A light hoisting rope runs inside a truck crane's boom and turns down to its hook at the tip. This sheave turns it.

- Rope: 5 mm wire rope, pulling with up to 2.23 kN. The boom tilts from 45° down to 40° up, so the rope turns through up to about 130°.
- Room: a box tube, 52 mm square inside, with the axle across its middle. The rope arrives along the tube and leaves through a slot in its floor.
- Axle: an M12 bolt, with a wrapped bush 12 × 14 × 15 mm pressed into the sheave. Spacers leave 16 mm between them.
- The rope must not leave the groove when it goes slack.
- The sheave should be as kind to the rope as the room allows.
- Rain and road salt. Yearly need: 1,500.

Rope life asks for a large sheave, and the tube sets the limit. At 49 mm outside, the sheave has 1.5 mm of room to roof and floor. The rope then bends round a 45 mm circle, 9 times its own diameter, which is tight, so it must be treated as a wearing part.

The small gap is useful too: a slack 5 mm rope cannot climb out between rim and roof.

The groove is 4.5 mm deep. Its root radius of 2.7 mm is a little wider than the rope, and its flanks open at 45° to rounded lips, so the rope enters without scraping. The width is 15 mm, as long as the bush, with 1 mm of side play.

It is turned from C45 bar, harder than mild steel under the rope, and zinc plated with the bush's seat masked.

CAD program (FreeCAD, mm):

```python
"""Tip sheave."""

from math import cos, radians, sin, tan

import FreeCAD as App
import Part
from FreeCAD import Vector

SHEAVE_W = 15
SHEAVE_EDGE = 0.5
GROOVE_R, GROOVE_ANGLE, GROOVE_LIP = 2.7, 45, 0.8  # the rope groove's root, flare and rounded lips
TIP_SHEAVE_D = 49
TIP_SHEAVE_DEPTH = 4.5
TIP_BUSH = (12, 14)
d = TIP_SHEAVE_D
seat = TIP_BUSH[1]
depth = TIP_SHEAVE_DEPTH

root, flank = d / 2 - depth + GROOVE_R, radians(GROOVE_ANGLE / 2)
mouth = GROOVE_R / cos(flank) + depth * tan(flank)
arc_x, arc_z = root - GROOVE_R * sin(flank), GROOVE_R * cos(flank)

top, bottom = Vector(arc_x, 0, arc_z), Vector(arc_x, 0, -arc_z)
arc = Part.Arc(top, Vector(root - GROOVE_R, 0, 0), bottom).toShape()
flare = Part.makePolygon([bottom, Vector(root + depth, 0, -mouth), Vector(root + depth, 0, mouth), top])
profile = Part.Face(Part.Wire([arc] + flare.Edges))
groove = profile.revolve(Vector(0, 0, 0), Vector(0, 0, 1), 360)

base = Vector(0, 0, -SHEAVE_W / 2)
sheave = Part.makeCylinder(d / 2, SHEAVE_W, base).cut(Part.makeCylinder(seat / 2, SHEAVE_W, base))
rims = [e for e in sheave.Edges if isinstance(e.Curve, Part.Circle)]
sheave = sheave.makeChamfer(SHEAVE_EDGE, rims).cut(groove)

lips = [
    e
    for e in sheave.Edges
    if isinstance(e.Curve, Part.Circle)
    and abs(e.Curve.Radius - d / 2) < 1e-3
    and abs(e.CenterOfMass.z) < mouth
]
result = sheave.makeFillet(GROOVE_LIP, lips)
Part.show(result)
```
